- Holds two ball bearings for the short input shaft of a robot's last axis. The shaft has a bevel gear at one end and a wave generator at the other.
- Zero is the rear face of the gear set's circular spline; distances count rearward.
- Spline: 60 mm diameter, twelve M3 screws on a 54 mm circle. The screws come from behind and pass through this part and the spline into the housing. The housing's 60.02 mm bore takes both the spline and this part's flange.
- The gear set's thin cup turns inside the spline. Its rim is 43 mm across and ends level with zero.
- The tilting body's face lies at 3.0 mm. It has a 30 mm bore on the axis, and twelve pockets for the screws' heads, 6.5 mm wide and 3.5 mm deep. From 11 mm rearward a steel hub stands in the bore, 14 mm from the axis.
- Bearings: both 8 × 16 × 5 mm, from 1 to 6 mm and from 18 to 23 mm, put in from opposite ends. The shaft between them is 8 mm.
- The bevel gear's shim begins at 23 mm.
- Gear forces at peak: 68 N sideways about 16 mm beyond the rear bearing's middle, and 17 N along the shaft.
- Speed up to 4,600 rpm, in grease. 300 a year.

The gear overhangs, so the bearings stand as far apart as the room allows, 17 mm between centres. The rear one then carries 68 × 33 / 17 ≈ 130 N.

There are only 3 mm between spline and tilting body. The flange is 2.8 mm thick, which leaves 0.2 mm so that the housing, not this flange, meets the body. At that thickness, and with pressed bearings, I choose 42CrMo4 over aluminium: it is three times as stiff, and it expands with the bearing rings.

The part is turned from bar and is 23 mm long.

- Flange: 60 mm, which centres the carrier on the spline in the housing's 60.02 mm bore, with twelve 3.4 mm holes.
- Neck: 29.96 mm, which centres the carrier, and the housing with it, in the body's 30 mm bore, then from 10 mm rearward 24 mm to the end, which clears the hub by 2 mm.
- Bearing seats: 15.99 mm at both ends, for a light press. Between them a 13.5 mm bore leaves a shoulder for each outer ring and clears the shaft.
- A 0.5 mm recess in the front face, 45 mm across, which clears the cup's rim.

CAD program (build123d, mm):

```python
"""Twist carrier. The brief's zero is z = 47 here, and rearward is -z: the part lies from z = 24 to 47."""

import math
from typing import NamedTuple
from build123d import *

SLIP = 0.04
PITCH = {3: 0.5, 4: 0.7, 5: 0.8, 6: 1, 8: 1.25, 10: 1.5, 12: 1.75}
TAP_DRILL = {3: 2.5, 4: 3.3, 5: 4.2, 6: 5, 8: 6.8, 10: 8.5, 12: 10.2}
CLEAR = {3: 3.4, 4: 4.5, 5: 5.5, 6: 6.6, 8: 9, 10: 11, 12: 13.5}
DRILL_POINT = math.tan(math.radians(20))


def polar(r, angle, about=(0, 0)):
    return about[0] + r * math.cos(math.radians(angle)), about[1] + r * math.sin(math.radians(angle))


def bolt_circle(d, count, start=0, about=(0, 0)):
    return [polar(d / 2, start + 360 * k / count, about) for k in range(count)]


def turned(profile, on=Plane.XY):
    """A body of revolution from its half section (r, z); a third number chamfers that corner."""
    return on * Solid.revolve(Face(Wire.make_polygon([(r, 0, z) for r, z in chamfered(profile)])), 360, Axis.Z)


def chamfered(profile):
    points = []
    for k, (r, z, *size) in enumerate(profile):
        for other in (profile[k - 1], profile[(k + 1) % len(profile)]) if size else ():
            share = size[0] / math.dist((r, z), other[:2])
            points.append((r + (other[0] - r) * share, z + (other[1] - z) * share))
        points += [] if size else [(r, z)]
    return points


def behind(plane, depth=0.0):
    """The plane that looks the other way, so far under this one; its x stays, its y turns round."""
    return Plane(plane.origin - plane.z_dir * depth, x_dir=plane.x_dir, z_dir=-plane.z_dir)


class Holes(NamedTuple):
    """A pattern of like holes in a face. kind: drilled, tapped, reamed or flat (a counterbore); through: depth is the wall's thickness."""
    name: str
    on: Plane
    at: list
    d: float
    depth: float
    kind: str = "drilled"
    through: bool = False
    above: float = 0  # metal that stands above the face
    spare: float = 1.5  # how much deeper than a reamer its drill goes

    @property
    def drilled(self):
        """Diameter and depth of the drill."""
        if self.kind == "tapped":
            return TAP_DRILL[self.d], self.depth + (0.5 if self.through else min(3 * PITCH[self.d], 3.5))
        if self.kind == "reamed":
            return round(self.d - (0.2 if self.d < 13 else 0.5), 1), self.depth + self.spare
        return self.d, self.depth + 0.5 * self.through

    def cutters(self):
        core, deep = self.drilled
        tip = [(core / 2, -deep), (0, -deep - (self.kind != "flat") * DRILL_POINT * core / 2)]
        wall = [(self.d / 2, -self.depth), (core / 2, -self.depth)] if core != self.d else []
        tool = turned([(0, self.above + 0.5), (self.d / 2, self.above + 0.5), *wall, *tip])
        return [place * tool for place in self.places()]

    def from_behind(self):
        """The same through holes, drilled from the wall's other side."""
        return self._replace(on=behind(self.on, self.depth), at=[(x, -y) for x, y in self.at])

    def slip_fit(self, on, depth, through=False):
        """The holes in the mating piece that slide onto the dowels in these."""
        return Holes("dowel hole", on, self.at, self.d + 0.02, depth + 0.5 * through, "reamed", through)

    def places(self, up=0.0):
        return [self.on.location * Pos(x, y, up) for x, y in self.at]

    def threads(self):
        return [{"male": False, "d": self.d, "pitch": PITCH[self.d], "from": list(a.position), "to": list(b.position)} for a, b in zip(self.places(), self.places(-self.depth))]


def machine(*features):
    """Cuts seats and holes from the part that is being built."""
    add([cutter for feature in features for cutter in feature.cutters()], mode=Mode.SUBTRACT, clean=False)


def radial(z, r, turn=0):
    """The plane of a set screw that lies along x, or is turned from there."""
    return Plane((*polar(r, turn), z), x_dir=(*polar(1, turn + 90), 0), z_dir=(*polar(1, turn), 0))


BEARINGS = {"685": (5, 11, 5), "MR117": (7, 11, 3), "687": (7, 14, 5), "607": (7, 19, 6), "688": (8, 16, 5), "688 2RS": (8, 16, 5), "3901": (12, 24, 10), "6902": (15, 28, 7), "6002": (15, 32, 9),
            "6806": (30, 42, 7), "RB3010": (30, 55, 10), "6807": (35, 47, 7), "6812": (60, 78, 10), "6812 2RS": (60, 78, 10), "6816": (80, 100, 10)}
CARRIER_FROM = 24
CARRIER_BORE = BEARINGS["688"][1] - 0.01  # a light press: 0.01 under the bearing's diameter
CUP_WASHER = 2
SET_SCREW_SINK = 0.5
CUP_SCREW = 4  # the cups drive by friction under these screws, drawn to 4.5 N m, and are ordered with their bosses drilled to suit


class CupSet(NamedTuple):
    """A component set, built into the wrist's own housings and bearings. z = 0 is the circular spline's face toward the cup, which hangs below.
    The wave generator is fitted with its hub inside the cup."""
    name: str
    size: int
    d: float
    width: float
    circle: float
    pitch: float
    cup: float  # down to the output face
    boss: float
    bore: float
    boss_circle: float
    boss_screws: int
    hub: float
    hub_length: float
    shaft: float
    key: int

    @property
    def wall(self):
        return 0.012 * self.pitch

    @property
    def boss_thickness(self):
        return 7 * self.wall

    @property
    def plug(self):
        return self.width - 0.3

    def spline_threads(self, on, depth):
        return Holes("spline screws", on, bolt_circle(self.circle, 12, 15), 3, depth, "tapped")

    def boss_threads(self, on, depth, through=False):
        return Holes("flexspline screws", on, bolt_circle(self.boss_circle, self.boss_screws, 180 / self.boss_screws), CUP_SCREW, depth, "tapped", through)

    @property
    def generator(self):
        return Pos(0, 0, self.plug) * Rot(0, 180, 0)

    def set_holes(self):
        z = (self.width + self.plug + self.hub_length) / 2
        return [Holes("set screw", radial(z, self.hub / 2, turn), [(0, 0)], 3, (self.hub - self.shaft) / 2 + 0.5, "flat") for turn in (0, -90)]

    def set_screw_seats(self, on):
        """In the input shaft of a set that lies on this plane."""
        return [Holes("set screw seat", Plane(on.location * self.generator * hole.on.offset((self.shaft - self.hub) / 2).location), [(0, 0)], 3.1, SET_SCREW_SINK, "flat") for hole in self.set_holes()]

    def washer_profile(self):
        return [(self.bore / 2 + 0.05, 0), (self.boss / 2 - 0.1, 0, 0.5), (self.boss / 2 - 0.1, CUP_WASHER, 0.2), (self.bore / 2 + 0.05, CUP_WASHER)]

    def washer_holes(self):
        return clearance(self.boss_threads(Plane.XY, 0), CUP_WASHER)


TWIST_SET = CupSet("Twist", 17, 60, 6.5, 54, 43.18, 21.4, 27.2, 11, 19, 6, 18.8, 4.9, 8, 0)  # 16 N m, 34 at start and stop, 7300 rpm


def clearance(threads, grip):
    """The holes in a flange so thick that lies on these threads."""
    return Holes(threads.name, threads.on.offset(grip), threads.at, CLEAR[threads.d], grip, through=True)


def make_turned(profile, *features):
    with BuildPart() as piece:
        add(turned(profile))
        machine(*features)
    return piece.part


TWIST_SPLINE = 53.5
TWIST_NECK = 30
TWIST_ON = behind(Plane.XY.offset(TWIST_SPLINE))
TWIST_CARRIER = TWIST_SPLINE - TWIST_SET.width
TWIST_CARRIER_T, TWIST_PILOT, TWIST_INPUT_BEARINGS = 2.8, 37, (CARRIER_FROM, 41)
TWIST_CARRIER_PROFILE = [(CARRIER_BORE / 2, CARRIER_FROM, 0.3), (12, CARRIER_FROM, 0.5), (12, TWIST_PILOT), ((TWIST_NECK - SLIP) / 2, TWIST_PILOT, 0.5), ((TWIST_NECK - SLIP) / 2, TWIST_CARRIER - TWIST_CARRIER_T),
                         (TWIST_SET.d / 2, TWIST_CARRIER - TWIST_CARRIER_T, 0.2), (TWIST_SET.d / 2, TWIST_CARRIER, 0.3), (22.5, TWIST_CARRIER), (22.5, TWIST_CARRIER - 0.5), (CARRIER_BORE / 2, TWIST_CARRIER - 0.5, 0.3),
                         (CARRIER_BORE / 2, TWIST_INPUT_BEARINGS[1]), (6.75, TWIST_INPUT_BEARINGS[1]), (6.75, CARRIER_FROM + 5), (CARRIER_BORE / 2, CARRIER_FROM + 5)]
TWIST_CARRIER_HOLES = clearance(TWIST_SET.spline_threads(TWIST_ON.offset(TWIST_SET.width), 0), TWIST_CARRIER_T)

result = make_turned(TWIST_CARRIER_PROFILE, TWIST_CARRIER_HOLES)
```
